The robot's control checks the lift's encoder against one fixed point, the top of the stroke. A fork light barrier on the chassis gives it, and this part, carried by the lift, works the barrier.

- The lift travels 60 mm and may overrun by 2 mm at each end.
- The beam must open just at the top of the stroke and be blocked everywhere below it.
- The carrier has a flat upright face with two M4 threads, one 30 mm above the other. At the top of the stroke the lower thread is 20 mm above the beam.
- The barrier's slot opens 22 mm to the side of the threads and is 12 mm deep. It is 6 mm wide, and its middle lies 1 mm in front of the carrier's face.
- A plate lies 74 mm below the beam.
- 1,000 a year, dusty indoor air.

A flat plate does the whole job, because the slot's middle lies 1 mm in front of the carrier's face. A 2 mm sheet screwed to that face runs in the middle of the slot with 2 mm free on each side. No bend is needed.

The sheet is DC01, laser cut, tumbled and zinc plated. It measures 40 × 70 mm. Its lower edge is level with the beam at the top of the stroke, so the beam opens there and closes as soon as the lift sinks. At the bottom, with the 2 mm overrun, the vane still reaches 8 mm above the beam and stays 12 mm off the plate below.

Sideways it enters the slot by 10 mm and stops 2 mm short of its end. Two 4.5 mm holes, 20 and 50 mm above the lower edge, match the carrier's threads.

The model, in build123d:

```python
"""Vane, drawn in its place in the robot with the lift at the top of its stroke.

z is up. The beam is at z = 112, the carrier's face at y = 261, looking toward +y, and its threads at x = 78.
"""

from functools import cache
from build123d import *

CUT = Mode.SUBTRACT
PLAN = Plane.XY
FRONT = Plane.XZ
CLEAR = {3: 3.4, 4: 4.5, 5: 5.5, 6: 6.6, 8: 9, 12: 13.5}
STROKE = 60
SCREW_Y = 190
LUG_Y = (16, 30)
GUIDE_X = 78
GUIDE_H = 28
CARRIER_Y = SCREW_Y + LUG_Y[1] + GUIDE_H
CARRIER_T = 15
RAIL_SHOULDER = 2
CARRIER_BACK = CARRIER_Y - RAIL_SHOULDER + CARRIER_T
VANE_SCREW_Z = (132, 162)
BEAM_Z = 112
SHEET_T = 2


def prism(sketch, start, end, on=PLAN, mode=Mode.ADD, taper=0):
    extrude(on.offset(start) * sketch, abs(end - start), dir=on.z_dir * (1 if end > start else -1), taper=taper, mode=mode)


def boss(d, start, end, at=((0, 0),), on=PLAN, mode=Mode.ADD):
    with Locations([on.location * Pos(x, y, (start + end) / 2) for x, y in at]):
        Cylinder(d / 2, abs(end - start), mode=mode)


def holes(d, start, end, at=((0, 0),), on=PLAN):
    boss(d, start, end, at, on, CUT)


def oblong(width, height, radius, at=((0, 0),)):
    with BuildSketch() as sketch:
        with Locations(*at):
            if 2 * radius < min(width, height):
                RectangleRounded(width, height, radius)
            else:
                SlotOverall(max(width, height), min(width, height), rotation=90 * (height > width))
    return sketch.sketch


@cache
def make_vane():
    """It clears the light barrier at the top of the stroke only."""
    y, length = (-CARRIER_BACK, -CARRIER_BACK - SHEET_T), STROKE + 10
    with BuildPart() as piece:
        prism(oblong(40, length, 2, [(GUIDE_X + 12, BEAM_Z + length / 2)]), *y, FRONT)
        holes(CLEAR[4], *y, [(GUIDE_X, z) for z in VANE_SCREW_Z], FRONT)
    return piece.part


result = make_vane()
```
